In the folding arm hinge of a small drone, this part anchors the lower end of the hinge pin in a plastic shell and is the surface on which the arm turns, through 113° and greased. Measured down from that surface on the pin's axis, the pin enters 3.8 mm; it is 3.96 mm across with two flats 3.2 mm apart and an M2 thread in its end, the shell's plate begins at 0.8 mm, and the boss under it ends at 5.6 mm, where a screw head 6 mm across bears. The arm's neck is 6.3 mm across and presses down with 50 to 75 N from a spring that pulls the pin up equally; the pin also brings 0.2 N m of twist and, in a hard landing, about 105 N sideways. The boss may be 9 x 10.5 mm outside, with at least 1 mm of plastic round the part; 60,000 are needed a year.

The spring never lets go, so a plastic shell in its path would creep. A steel foot closes the force instead: the arm presses on its top, and the screw pulls the pin down against its 1.8 mm floor.

I choose 42CrMo4, metal injection moulded and hardened, because the arm rubs on it and the socket with two flats would be slow to machine 60,000 times. The outline is 6.2 x 7.6 mm with rounded corners, so the foot can't turn in its pocket under 0.2 N m. It tapers 0.6° downward, so it drops into its pocket easily.

The socket leaves 0.03 mm at each flat and has a 45° mouth that guides the pin in. Below, a 4.4 mm spigot passes through the boss's floor and ends level with it, so the screw head bears on steel and its rim keeps the foot from lifting out.

CAD program (build123d, mm):

```python
"""Hinge foot. z points up the pin's axis, and the surface on which the arm turns lies at z = 1.6."""

import math
from build123d import *

DRAFT = 1
PIN_DRAFT = 0.6
KNUCKLE_Z = 1.6
PIN_D = 4
PIN_Z = -2.2
PIN_FLATS = 3.2
FOOT, FOOT_R, FOOT_Z, FOOT_SPIGOT, FOOT_WALL = (6.2, 7.6), 1.5, -2.8, 4.4, 1.2  # the foot keys the pin to the lower shell
PIN_SCREW = (2, 6)
SIDES = (1, -1)
CUT = Mode.SUBTRACT


def tan(degrees):
    return math.tan(math.radians(degrees))


def rect(x0, x1, y0, y1):
    return [(x0, y0), (x1, y0), (x1, y1), (x0, y1)]


def centred(w, h, x=0, y=0):
    return rect(x - w / 2, x + w / 2, y - h / 2, y + h / 2)


def outline(points, z=0, inset=0, r=0):
    """A closed wire through corners (x, y, own radius), anticlockwise, moved in by inset."""
    flat, marks = [Vector(p[0], p[1], z) for p in points], []
    for i, p in enumerate(flat):
        a, b = (p - flat[i - 1]).normalized(), (flat[(i + 1) % len(flat)] - p).normalized()
        turn = math.atan2(a.cross(b).Z, a.dot(b))
        inward = Vector(-a.Y - b.Y, a.X + b.X).normalized()
        p = p + inward * (inset / math.cos(turn / 2))
        radius = points[i][2] if len(points[i]) > 2 else r
        if radius:
            radius = max(radius - math.copysign(1, turn) * inset, 0.25)
            run = radius * abs(math.tan(turn / 2))
            marks.append((p - a * run, p + inward * math.copysign(radius / math.cos(turn / 2) - radius, turn), p + b * run))
        else:
            marks.append((p,))
    edges = []
    for mark, following in zip(marks, marks[1:] + marks[:1]):
        edges += [Edge.make_three_point_arc(*mark)] if len(mark) > 1 else []
        edges.append(Edge.make_line(mark[-1], following[0]))
    return Wire(edges)


def stack(points, levels, r=0, at=Plane.XY):
    """The outline lofted straight through levels (z, inset)."""
    return Solid.make_loft([at * outline(points, z, inset, r) for z, inset in levels], ruled=True)


def drafted(points, z0, z1, r=0, draft=DRAFT, inset=0, at=Plane.XY):
    """The outline at z0, narrowing toward z1."""
    return stack(points, [(z0, inset), (z1, inset + abs(z1 - z0) * tan(draft))], r, at)


def block(x0, x1, y0, y1, z0, z1):
    return Solid.make_box(x1 - x0, y1 - y0, z1 - z0, Plane((x0, y0, z0)))


def peg(x, y, z0, z1, d, draft=PIN_DRAFT, at=Plane.XY):
    """A round boss or hole of diameter d at z0, narrowing toward z1."""
    high = abs(z1 - z0)
    base = Plane(at.from_local_coords((x, y, z0)), at.x_dir, at.z_dir * math.copysign(1, z1 - z0))
    return Solid.make_cone(d / 2, d / 2 - high * tan(draft), high, base) if draft else Solid.make_cylinder(d / 2, high, base)


def foot_shape(z0, z1, grow=0):
    """The hinge foot's outline, which narrows downward."""
    return drafted(centred(*FOOT), z0, z1, FOOT_R, PIN_DRAFT, (KNUCKLE_Z - z0) * tan(PIN_DRAFT) - grow)


def beside_flats(z0, z1, grow=0):
    return [block(*sorted((side * (PIN_FLATS / 2 + grow), side * PIN_D)), -PIN_D, PIN_D, z0, z1) for side in SIDES]


socket = peg(0, 0, PIN_Z, KNUCKLE_Z, PIN_D + 0.1, 0).cut(*beside_flats(PIN_Z, KNUCKLE_Z, 0.03))
with BuildPart() as foot:
    add([foot_shape(KNUCKLE_Z, FOOT_Z), peg(0, 0, FOOT_Z, FOOT_Z - FOOT_WALL, FOOT_SPIGOT, 0)])
    add([socket, peg(0, 0, KNUCKLE_Z, KNUCKLE_Z - 0.7, PIN_D + 0.5, 45), peg(0, 0, PIN_Z, FOOT_Z - FOOT_WALL, PIN_SCREW[0] + 0.2, 0)], mode=CUT)

result = foot.part
```
